A laser head is a box closed on both sides by thin aluminium panels. Fine powder must stay out of it, since dust on the optics burns. Please design the seal under a panel: two to a head, 400 a year.

Take the panel's centre as datum. The panel is 145.9 mm wide, 302 high and only 1.9 thick. It bears on the edges of four plates: 12.7 mm wide along top and bottom, 7.9 mm along the two long sides. Eight M3 screws hold it, at (±39, ±144.6) and (±69, ±61). The assembled gap between panel and plates is 1 mm.

The plates' edges may differ in height by a few tenths. The inside stays near room temperature, and the panel comes off only for bench repairs.

Thin panels with screws up to 122 mm apart can't press a hard gasket evenly, and the edges beneath aren't quite level. That calls for soft closed-cell foam, which seals at low pressure and doesn't soak up moisture.

The sheet is 1.5 mm thick for a 1 mm gap. The screws squeeze it by a third, so it still touches where an edge lies a little low. Nothing hard stops them at that gap: driven tight, they would crush the foam and bow the panel between them. So each screw gets thread locker and just one turn, which is 0.5 mm, after its head touches the panel.

It is one closed frame, with no joints at the corners where powder could creep in. The outside matches the panel, and the window of 130 × 276.6 mm leaves foam wherever the panel bears on a plate. On the narrow sides, the 3.4 mm screw holes keep 2.3 mm of foam to either side.

Laser cutting needs no die at this number and makes outline, window and holes in one pass. The panel clamps the gasket, so it needs no glue and lifts off cleanly.

CAD program (CadQuery, mm):

```python
"""Panel gasket, lying flat on Z = 0. The panel's centre is at X 185.05, Y -71."""

import cadquery as cq

CLEAR = {3: 3.4, 4: 4.5, 5: 5.5, 6: 6.6, 8: 9, 10: 11, 12: 13.5}

FLANGE_X = 85
GASKET_T = 1
FOAM_FREE = 1.5  # the foam gaskets are cut so much thicker than their gaps, which squeezes them by a third
HEAD_TOP = 80
HEAD_BOTTOM = -222
HEAD_DEPTH = 130
THICK = 12.7
THIN = 6.35
FRONT_T = 7.94
ADAPTER_T = 16
BRACKET_X = FLANGE_X + ADAPTER_T
SPINE_X = BRACKET_X + THIN
DECK_X = SPINE_X + THICK
FRONT_X = DECK_X + HEAD_DEPTH
DECK_LEVELS, PANEL_LEVELS = (HEAD_TOP - THICK / 2, HEAD_BOTTOM + THICK / 2), (HEAD_TOP - 90, HEAD_BOTTOM + 90)
PANEL_SPOTS = [(x, z) for z in DECK_LEVELS for x in (DECK_X + 26, FRONT_X - 26)] + [(x, z) for z in PANEL_LEVELS for x in (DECK_X - FRONT_T / 2, FRONT_X + FRONT_T / 2)]

result = (
    cq.Workplane("XY")
    .center((DECK_X + FRONT_X) / 2, (HEAD_BOTTOM + HEAD_TOP) / 2)
    .rect(HEAD_DEPTH + 2 * FRONT_T, HEAD_TOP - HEAD_BOTTOM)
    .rect(HEAD_DEPTH, HEAD_TOP - HEAD_BOTTOM - 2 * THICK)
    .extrude(FOAM_FREE * GASKET_T)
    .edges("|Z")
    .fillet(1)
    .faces(">Z")
    .workplane(origin=(0, 0, 0))
    .pushPoints(PANEL_SPOTS)
    .hole(CLEAR[3])
)
```
